The front half of a hand-held marking head's housing. Datum: seam y 0, head's centre x 0, underside z 0.
- Rear half: screws at (x, z) (−92.5, 210), (0, 213.5), (92.5, 217), 3.5 mm thick, the outer two into bosses that begin at y 10; 4 mm pins at (±96, 116), 8 deep.
- Battery 150 x 84 x 35 mm on z 112; circuit board, 1.6 thick, on z 102.2, rubber-edged.
- A moving stage reaches y −55 from x −81 to 82, the corners there cut back 3.5 mm, and x ±87 behind y −50, up to z 63; its fixed beam's ends lie at z 42 to 48.
- Held in the seam: threaded fittings M11 (z 202.5) and M15 (z 146) on the right, M7 (z 224) and a 17 x 40 display (z 173) on the left, which must not turn; a trigger at x −49.5, with its 12 x 12 x 6 mm switch on z 210.
- A rim laps the bottom edge.
- Soft grip and bumpers are moulded on.
- One gloved hand carries 3 kg; knocks, oil. 1,000 a year.

Knocks and a battery inside call for a tough, flame-retardant plastic: PC-ABS V0, injection moulded. The seam lies on the middle plane, so the half draws straight off its core with 0.6° of draft.

The stage's reach sets the depth: outside 60.5 mm, less a 3.2 mm wall, leaves about 2 mm along the flat face, but only about 1 mm in the rounded corners, at the ends of the stage's sideways travel. Recesses 1.7 mm deep take the soft second shot and the rim, so these finish level with the shell, apart from the bumpers' raised bands.

Five deep ribs, 30 mm apart, cradle the battery's round edge; below it they form a funnelled slot for the board. Draft takes them from 1.6 mm at the free edge to about 2.3 mm at the wall, so slight sink marks may show outside.

The hand opening is 124 x 41 mm under half of a 35 mm grip. Half-round notches in the seam hold the fittings, with flats against turning. Screws sit in 7.8 mm wells.

The part in CadQuery (millimetres):

```python
"""Front shell. It is built behind the seam, at y > 0; half a turn about z brings it to its place in the brief's datum."""

import math
import cadquery as cq

stud_x = 93
head_a, head_b, head_r, head_h = 108, 60.5, 38, 239
taper_from, taper_by, side_lean = 128, (3.6, 25, 13), 3
crown_axis, crown_mid, crown_end, crown_blend = 183, 59.5, 50.5, 6.5
window_x, window_floor, window_r, window_blend = 62, 154.5, 9, 6
grip_h, grip_mid, grip_end = 213.5, 17.7, 16.2
wall, soft_t, rib_t, draft = 3.2, 1.7, 1.6, 0.6
far = 64  # beyond the outside of a shell half
lining_line = [(73.4, 250), (73.4, 141.5), (55.5, 123.6)]
bumper_line = [(120, 31.6), (92, 31.6), (75.6, 45.3), (75.6, 110.7), (92, 124), (120, 124)]
seam_line = [(120, 17), (73, 17), (55.5, 31.4)]
tongue_h = 11.3
grip_lines = [
    [(-46, 229.6), (-46, 209), (-42.5, 205.5), (-33, 205.5), (-24, 217.5), (41, 217.5), (46, 222.5), (46, 229.6)],
    [(-21, 196.9), (-21, 204.5), (-16.5, 209), (41, 209), (46, 204), (46, 197.4)],
]
grip_line_w = 1.9
shell_screws = [(-92.5, 210, 10), (0, grip_h, 0), (92.5, 217, 10)]  # x, height, and how far behind the seam their bosses meet
screw_floor, well_d = 2.5, 7.8
shell_dowels, shell_dowel_d, shell_dowel_l = [(-96, 116), (96, 116)], 4, 16
dowel_hole_end = 44  # just short of the wall's inside
jack, socket, lamp_button = (1, 202.5, 11, 14), (1, 146, 15, 18), (-1, 224, 7, 9.5)
fitting_flat = 0.5
display_h = 173
display_size = (17, 40)
display_board = (24, 44)
display_x = 102.3  # the face of the display's board
trigger_x = -49.5
trigger_stem = 15
trigger_w = 12
trigger_seat = 204
trigger_under = 193.2
switch_h, switch_size = 210, (12, 6)
board_h = 102.2
board_t = 1.6
board_edge = 56
strip_wall = 1.5
strip_grip = 3
strip_squeeze = 0.2
battery_size, battery_r, battery_h = (150, 84, 35), 12, 112
fin_xs, fin_tip = range(-60, 61, 30), 22
plate_t = 6
post_t = 10
post_top = 42
beam_h = post_top
hand = -1


def mirrored(line):
    """A closed outline from its right half."""
    return [*line, *((-x, y) for x, y in reversed(line))]


def handed(corners, side):
    return [(side * x, y) for x, y in corners]


def block(x0, x1, y0, y1, z0, z1):
    return cq.Workplane("XY", origin=(x0, y0, z0)).box(x1 - x0, y1 - y0, z1 - z0, centered=False)


def behind(y):
    """All that lies behind that depth."""
    return block(-150, 150, y, 100, -20, 300)


def shifted(points, by, closed=True):
    """The line through the points, moved to its right by so much."""
    out = []
    last = len(points) - 1
    for k, here in enumerate(points):
        sides = []
        if closed or k > 0:
            sides.append((points[k - 1], here))
        if closed or k < last:
            sides.append((here, points[(k + 1) % len(points)]))
        normals = [cq.Vector(b[1] - a[1], a[0] - b[0], 0).normalized() for a, b in sides]
        mitre = (normals[0] + normals[-1]).multiply(by / (1 + normals[0].dot(normals[-1])))
        out.append((here[0] + mitre.x, here[1] + mitre.y))
    return out


def pulled(corners, y0, y1, angle=draft):
    """A prism along the mould's pull that has these corners at y0 and grows by the angle toward y1."""
    area = sum(a[0] * b[1] - b[0] * a[1] for a, b in zip(corners, [*corners[1:], corners[0]]))
    grown = shifted(corners, math.copysign(1, area) * abs(y1 - y0) * math.tan(math.radians(angle)))
    return (
        cq.Workplane("XZ", origin=(0, y0, 0))
        .polyline(corners).close()
        .workplane(offset=y0 - y1)
        .polyline(grown).close()
        .loft(ruled=True)
    )


def oblong(x0, x1, h0, h1):
    return [(x0, h0), (x1, h0), (x1, h1), (x0, h1)]


def pin(x, h, d, y0, y1, angle=draft):
    length = abs(y1 - y0)
    grown = d / 2 + length * math.tan(math.radians(angle))
    start, along = cq.Vector(x, y0, h), cq.Vector(0, math.copysign(1, y1 - y0), 0)
    if angle:
        return cq.Workplane(obj=cq.Solid.makeCone(d / 2, grown, length, start, along))
    return cq.Workplane(obj=cq.Solid.makeCylinder(d / 2, length, start, along))


def girth(h):
    """Half width, half depth and corner radius of the head at that height."""
    share = (max(h - taper_from, 0) / (head_h - taper_from)) ** 1.7
    return [size - by * share for size, by in zip((head_a, head_b, head_r), taper_by)]


def plan(h, a, b, r, past):
    """The outline of half the head at h, and so much more: a flat face, round corners, and sides that lean away from the seam."""
    lean = math.radians(side_lean)
    centre = a - (r + (b - r) * math.sin(lean)) / math.cos(lean)
    foot = a + past * math.tan(lean)

    def on(s, turn):
        return (s * (centre + r * math.cos(turn)), b - r + r * math.sin(turn))

    return (
        cq.Workplane("XY", origin=(0, 0, h))
        .moveTo(foot, -past)
        .lineTo(*on(1, lean))
        .threePointArc(on(1, math.pi / 4), on(1, math.pi / 2))
        .lineTo(*on(-1, math.pi / 2))
        .threePointArc(on(-1, math.pi / 4), on(-1, lean))
        .lineTo(-foot, -past)
        .close()
        .val()
    )


def window_outline(y, side):
    """The hand opening's outline at that depth, larger by `side`."""
    x, floor, r = window_x + side, window_floor - side, window_r + side
    lean = math.atan2(1.5, 260 - floor)
    t = r * math.tan(math.pi / 4 - lean / 2)
    rise_x, rise_h = x + t * math.sin(lean), floor + t * math.cos(lean)
    return (
        cq.Workplane("XZ", origin=(0, y, 0))
        .moveTo(t - x, floor)
        .lineTo(x - t, floor)
        .tangentArcPoint((rise_x, rise_h), relative=False)
        .lineTo(x + 1.5, 260)
        .lineTo(-x - 1.5, 260)
        .lineTo(-rise_x, rise_h)
        .tangentArcPoint((t - x, floor), relative=False)
        .close()
        .val()
    )


def barrel(axis_h, end, mid, reach, to):
    """An arc turned about a line along x, filled to the radius `to`."""
    return (
        cq.Workplane("XZ")
        .moveTo(-reach, axis_h - end)
        .threePointArc((0, axis_h - mid), (reach, axis_h - end))
        .lineTo(reach, axis_h - to)
        .lineTo(-reach, axis_h - to)
        .close()
        .revolve(360, (0, axis_h, 0), (1, axis_h, 0))
    )


def skin(under=0.0):
    """Half of the head as one solid, so far under its outside: a lofted body with arched posts, the hand opening and the grip."""
    rows = []
    for h in range(0, head_h + 17, 15):
        a, b, r = girth(h)
        across = under * math.hypot(1, girth(h + 1)[1] - b)
        rows.append(plan(h or -under, a - under, b - across, r - across, 6))
    opening = cq.Solid.makeLoft(
        [window_outline(y, under + y * math.tan(math.radians(2))) for y in (-8, far + 6)], True
    )
    crown = barrel(crown_axis, crown_end - under, crown_mid - under, 112, 90).intersect(
        block(-120, 120, -100, 100, 200, 300)
    )
    grip = barrel(grip_h, grip_end - under, grip_mid - under, window_x + 10, 0).rotate(
        (0, 0, grip_h), (1, 0, grip_h), -90
    )

    def rims_window(e):
        middle = e.positionAt(0.5)
        return (
            middle.y > -2
            and e.geomType() != "LINE"
            and abs(e.startPoint().y - e.endPoint().y) < 45
            and opening.distance(cq.Vertex.makeVertex(*middle.toTuple())) < 0.001
        )

    def at_root(p):
        return (
            abs(abs(p.x) - window_x) < 7
            and abs(math.hypot(p.y, p.z - grip_h) - grip_end - 0.3 + under) < 0.3
        )

    def rims_grip(e):
        return (
            e.positionAt(0.5).y > -1.9
            and abs(e.startPoint().x - e.endPoint().x) < 2
            and all(at_root(e.positionAt(k)) for k in (0, 0.3, 0.7, 1))
        )

    body = cq.Workplane(obj=cq.Solid.makeLoft(rows)).cut(crown).intersect(behind(-3))
    body = (
        body.faces().filter(lambda f: f.BoundingBox().zmin > 200)
        .edges().filter(lambda e: e.positionAt(0.5).y > 0 and e.Length() > 5)
        .fillet(crown_blend - under)
    )
    body = body.cut(cq.Workplane(obj=opening))
    body = body.edges().filter(rims_window).fillet(window_blend - under)
    body = body.union(grip).intersect(behind(-2))
    body = body.edges().filter(rims_grip).fillet(3 + under)
    return body.intersect(behind(0))


def lining_area():
    """Where the soft lining lies: round the hand opening and over the grip, between the shell's ribs that shut off its pads."""
    area = pulled(mirrored(lining_line), -1, far)
    for line in grip_lines:
        outline = shifted(line, grip_line_w / 2, False) + shifted(line, -grip_line_w / 2, False)[::-1]
        area = area.cut(pulled(handed(outline, hand), -2, 24, -draft))
    return area.cut(pin(0, grip_h, well_d + 3.6, 24, -2))


def bumper_area(side):
    return pulled(handed(bumper_line, side), -1, far)


def rim_area():
    return pulled(mirrored([(seam_line[0][0], -10), *seam_line][::-1]), 0, far)


def under_tongue():
    return pulled(oblong(-125, 125, -15, tongue_h), 0, far + 6, -draft)


def seam_seats(h):
    """Outer and inner flat for a fitting in the side wall."""
    return round(girth(h)[0] - 1.2, 1), round(girth(h)[0] - wall + 0.3, 1)


def bore(side, h, d, x0, x1):
    """A round hole through a side wall."""
    plane = cq.Plane(origin=(side * x0, 0, h), xDir=(0, -1, 0), normal=(side, 0, 0))
    return cq.Workplane(plane).circle(d / 2).extrude(x1 - x0)


def notches():
    """What lies in the seam: sockets, the lamp's button, the display and the trigger."""
    cuts = []
    for side, h, hole, flange in (jack, socket, lamp_button):
        outer, inner = seam_seats(h)
        flats = oblong(-130, 130, h - hole / 2 + fitting_flat - 0.05, h + hole / 2 - fitting_flat + 0.05)
        cuts.append(
            bore(hand * side, h, hole + 0.2, inner - 1, outer + 1)
            .intersect(pulled(flats, hole, -1))
            .union(bore(hand * side, h, flange + 0.6, outer, outer + 5))
            .union(bore(hand * side, h, flange + 0.6, inner - 3, inner))
        )
    outer, inner = seam_seats(display_h)
    window = mirrored([
        (display_size[0] / 2 + 0.2, display_h - display_size[1] / 2 - 0.2),
        (display_size[0] / 2 + 0.3, display_h + display_size[1] / 2 + 0.2),
    ])
    cuts.append(
        cq.Workplane("YZ", origin=(inner - 3, 0, 0))
        .polyline(window).close()
        .extrude(outer - inner + 8)
        .edges("|X").fillet(3)
    )
    x = hand * trigger_x
    stem = oblong(x - trigger_stem / 2 - 0.2, x + trigger_stem / 2 + 0.2, trigger_under, trigger_seat - 2)
    cuts.append(pulled(stem, trigger_w / 2 + 0.2, -1))
    return [cut.intersect(block(-130, 130, 0, far, 0, 260)) for cut in cuts]


def wells():
    """The screws' wells in the front half."""
    return [
        pin(-x, h, well_d, screw_floor - y, far).union(pin(-x, h, 3.9, -y, screw_floor - y + 1, 0))
        for x, h, y in shell_screws
    ]


def spigots():
    """The front half's bosses, where they reach past the seam."""
    return [pin(-x, h, well_d + 3.2, -y, 0) for x, h, y in shell_screws if y > 0]


def dowel_holes():
    depth = shell_dowel_l / 2 + 0.3
    return [
        pin(x, h, shell_dowel_d + 0.1, 0, depth, 0).union(
            pin(x, h, shell_dowel_d - 0.1, depth, dowel_hole_end, -0.5)
        )
        for x, h in shell_dowels
    ]


def fin(x):
    """A deep rib that cradles the pack's round edge and, below it, funnels the board's edge into a slot"""
    side, seat = battery_size[1] / 2 + 0.4, battery_h - 0.1
    low = board_h - strip_wall + strip_squeeze
    high = board_h + board_t + strip_wall - strip_squeeze
    slot = board_edge - strip_grip
    upper = [
        (fin_tip, high + 2.4), (fin_tip, seat - 1), (side - battery_r - 1, seat), (side, seat),
        (side, window_floor), (far, window_floor), (far, high), (slot, high), (slot - 2.5, high + 1.5),
    ]
    lower = [(slot - 2.5, low - 2.5), (slot, low), (far, low), (far, low - 20), (slot - 2.5, low - 4)]
    blade = pulled(oblong(x - rib_t / 2, x + rib_t / 2, low - 21, window_floor + 1), fin_tip - 1, far + 1)
    plane = cq.Workplane("YZ", origin=(x - 5, 0, 0))
    cradle = (
        plane.polyline(upper).close().extrude(10)
        .edges(cq.selectors.NearestToPointSelector((x, side, seat)))
        .fillet(battery_r + 0.4)
    )
    funnel = cq.Workplane("YZ", origin=(x - 5, 0, 0)).polyline(lower).close().extrude(10)
    return [blade.intersect(cradle), blade.intersect(funnel)]


def rib(x0, x1, h0, h1, y):
    return pulled(handed(oblong(x0, x1, h0, h1), hand), y, far)


def shell_room():
    """The inside of a half, less its bosses and ribs"""
    solid = []
    for x, h, _ in shell_screws:
        solid.append(pin(-x, h, well_d + 3.6, -1, far if x else grip_mid))
    for x, h in shell_dowels:
        solid.append(pin(x, h, 7.4, -1, far))
    for x, h in [screw[:2] for screw in shell_screws[::2]] + shell_dowels:  # each boss is tied to the side wall
        solid.append(rib(x + math.copysign(2.5, x), math.copysign(112, x), h - rib_t / 2, h + rib_t / 2, -1))
    for s in (-1, 1):
        for h in (beam_h - 0.25 - rib_t, beam_h + plate_t + 0.25):  # the stage beam's ends lie between these
            solid.append(rib(s * (stud_x + post_t / 2 + 0.7), s * 112, h, h + rib_t, -1))
        end = s * (battery_size[0] / 2 + 0.4)
        solid.append(rib(end, end + s * rib_t, battery_h + 6, battery_h + 26, 30))
        x = trigger_x + s * (trigger_stem / 2 + 0.3)
        solid.append(rib(x, x + s * rib_t, trigger_under, trigger_seat - 0.1, -1))
        x = trigger_x + s * (switch_size[0] / 2 + 0.2)
        solid.append(rib(x, x + s * rib_t, switch_h - 1, switch_h + switch_size[1] + 1, 3))
    for h in (switch_h - 0.1 - rib_t, switch_h + switch_size[1] + 0.1):
        solid.append(rib(trigger_x - switch_size[0] / 2 - 1, trigger_x + switch_size[0] / 2 + 1, h, h + rib_t, 3.2))
    solid.append(
        rib(trigger_x - rib_t / 2, trigger_x + rib_t / 2, switch_h - 1, switch_h + switch_size[1] + 1, switch_size[0] / 2 + 0.1)
    )
    for x in fin_xs:
        solid += fin(x)
    x = -display_x + 1.6 + 0.4
    for h in (display_h - 15, display_h + 15):  # these back the display's board
        solid.append(rib(x, x + 3, h - rib_t / 2, h + rib_t / 2, display_board[0] / 2 - 4))
    room = skin(wall)
    for feature in solid:
        room = room.cut(feature)
    return room


def shell_body():
    """A half as if solid, less the recesses for its soft parts and the rim."""
    body = skin()
    core = skin(soft_t)
    for area in (lining_area(), bumper_area(-1), bumper_area(1), rim_area()):
        body = body.cut(area.cut(core))
    return body


half = shell_body().cut(under_tongue()).cut(shell_room())
for boss in spigots():
    half = half.union(boss)
for cut in (*dowel_holes(), *notches(), *wells()):
    half = half.cut(cut)

result = half
```
